- Turning outer shell of a drone's motor. It joins magnets, shaft and propeller.
- Datum: the motor's foot, on the shaft axis.
- Magnet ring: 104 mm outside, from 13 to 27 mm up.
- Shaft: 15 mm seat for a press fit, ending 41 mm up under an 18 mm head.
- Propeller hub: sits at 41 mm, with four M3 screws on a 20 mm square. Under it hang the heads of two blade bolts, 13 mm across and 30 mm either side of the axis, down to 38.5 mm.
- Fixed parts inside: windings up to 28.5 mm high between radii of 35 and 46 mm; a 38 mm boss up to 30 mm.
- Cooling air rises through the windings and must get out.
- Peak torque 5.5 N·m, lift 133 N, up to 4,200 rpm.
- People turn it by hand.
- Spray and dust; 1,500 a year.

Magnets and shaft must share one axis, so I turn both seats in a single chucking, from 6061-T6. Vents and screw holes follow on the mill, and I anodise the part last, so that no cut is left bare to the spray.

The skirt is 108 mm outside and 2 mm thick round the ring, which stops against a ledge at 27 mm. The roof slopes and is about 3 to 4 mm thick; it clears the windings by more than 1.5 mm and the blade bolts' heads by more than 1 mm. The middle thickens to 7 mm, for the shaft's press fit and the M3 threads. Lift pushes the bell up against the shaft's head, so the press fit doesn't carry it alone. At 5.5 N·m each screw takes about 97 N sideways.

Six curved vents, 10 mm wide at a radius of 38 mm, lie over the windings. Skirt and hub have 0.4 mm chamfers for the hand.

The part in OpenSCAD (millimetres):

```openscad
// Motor bell.

$fn = 192;

function corners(x, y) = [[x, y], [-x, y], [-x, -y], [x, -y]];

eps = 0.01;

LEAD_IN = 0.5;
EDGE_BREAK = 0.4;  // where a hand meets a turned edge
MAGNET_RING_D = 104;
BELL_D = 108;
BELL_FOOT = 9.5;
BELL_RIM = 30.5;
BELL_CROWN = 37.5;
BELL_TOP = 41;
BELL_HUB_D = 44;
BELL_LEDGE = 27;
BELL_EAVE = 29.5;
BELL_CEILING = 34;
VENT_R = 38;
VENT_W = 10;
VENT_ARC = 24;
VENTS = 6;
SHAFT_SEAT_D = 15;
HUB_HOLES = corners(10, 10);

function polar(r, a) = [r * cos(a), r * sin(a)];

// A piece revolved about z from [radius, height] corners.
module turned(profile) {
    rotate_extrude() polygon(profile);
}

// An arc slot with round ends, centred on +x.
module kidney(radius, width, arc) {
    steps = 12;
    cap_steps = 24;
    polygon([
        for (i = [0 : steps])
            polar(radius + width / 2, -arc / 2 + arc * i / steps),
        for (i = [1 : cap_steps - 1])
            polar(radius, arc / 2) + polar(width / 2, arc / 2 + 180 * i / cap_steps),
        for (i = [0 : steps])
            polar(radius - width / 2, arc / 2 - arc * i / steps),
        for (i = [1 : cap_steps - 1])
            polar(radius, -arc / 2) + polar(width / 2, 180 - arc / 2 + 180 * i / cap_steps)
    ]);
}

module kidneys(radius, width, arc, count) {
    for (k = [0 : count - 1])
        rotate(360 * k / count) kidney(radius, width, arc);
}

BELL = [
    [MAGNET_RING_D / 2 + LEAD_IN, BELL_FOOT],
    [BELL_D / 2 - EDGE_BREAK, BELL_FOOT],
    [BELL_D / 2, BELL_FOOT + EDGE_BREAK],
    [BELL_D / 2, BELL_RIM],
    [BELL_D / 2 - 1.5, BELL_RIM + 1.5],
    [BELL_HUB_D / 2, BELL_CROWN],
    [BELL_HUB_D / 2, BELL_TOP - EDGE_BREAK],
    [BELL_HUB_D / 2 - EDGE_BREAK, BELL_TOP],
    [SHAFT_SEAT_D / 2 + LEAD_IN, BELL_TOP],
    [SHAFT_SEAT_D / 2, BELL_TOP - LEAD_IN],
    [SHAFT_SEAT_D / 2, BELL_CEILING],
    [BELL_HUB_D / 2 - 2, BELL_CEILING],
    [MAGNET_RING_D / 2 - 1.5, BELL_EAVE],
    [MAGNET_RING_D / 2 - 1.5, BELL_LEDGE],
    [MAGNET_RING_D / 2, BELL_LEDGE],
    [MAGNET_RING_D / 2, BELL_FOOT + LEAD_IN]
];

difference() {
    turned(BELL);
    linear_extrude(BELL_TOP) kidneys(VENT_R, VENT_W, VENT_ARC, VENTS);
    for (p = HUB_HOLES)
        translate(p) cylinder(d = 3, h = BELL_TOP + eps);
}
```
